A measuring fixture is strapped round a test person's thigh and must suit different widths. This part bridges the front of the thigh between two blocks, one of which moves. Distances run from the fixture's inner side. The inner block has M4 threads at 47.6 and 63.5 mm. The outer block has two of the same spacing, the nearer one travelling from 89.5 to 189.5 mm; it must clamp anywhere between. The blocks' front faces are flat and 38 mm high. One 15 mm marker sphere with an M3 thread stands on the front, at 29 mm on the upper bar and at 77 mm on the lower. A strap pulls each block back with about 30 N, up to 48 mm from the nearest screw. Indoor laboratory use; 120 a year.

The inner block gets two plain 4.5 mm holes, the outer one a slot of the same width. Its two screws range from 89.5 to 205.4 mm, so one slot takes both and keeps the block square.

The strap's pull bends the bar with 30 N x 48 mm = 1.4 N m. Across the slot, 27 x 6.35 mm of section gives about 8 MPa, which printed PLA carries. At 120 a year printing needs no tool, and the bar is light on the leg.

It is 203.2 mm long and 31.75 mm wide, a little narrower than the blocks. Both marker holes are in every bar, so upper and lower are the same piece. They are countersunk at the back, because the bar lies flat on the blocks.

Printed on its back, it needs no support, and the rounded front edges face up. PLA creeps under a clamped screw, so washers belong under the heads.

The part in CadQuery (millimetres):

```python
"""Thigh width bar."""

import cadquery as cq

CLEAR = {3: 3.4, 4: 4.5}
PRINT_T = 6.35
WIDTH_BAR_W = 31.75
SCREW_PAIR = 15.9

hole, narrow, wide = 47.6, 153, 253
bar, inset = 203.2, 9.5
bar_markers = (29, 77)

# The ends of the width bar's slot, from the fixture's inner side.
near, far = narrow - hole - SCREW_PAIR, wide - hole

result = (
    cq.Workplane("YZ")
    .moveTo(-inset - bar / 2, 0)
    .rect(bar, WIDTH_BAR_W)
    .extrude(-PRINT_T)
    .edges("|X")
    .fillet(2.5)
    .faces("<X")
    .edges()
    .fillet(1.5)
    .faces(">X")
    .workplane(origin=(0, 0, 0))
    .pushPoints([(-(near + far) / 2, 0)])
    .slot2D(far - near + CLEAR[4], CLEAR[4])
    .cutThruAll()
    .pushPoints([(-hole, 0), (-hole - SCREW_PAIR, 0)])
    .hole(CLEAR[4])
    .pushPoints([(-y, 0) for y in bar_markers])
    .cskHole(CLEAR[3], CLEAR[3] + 2 * 1.7, 90)
)
```
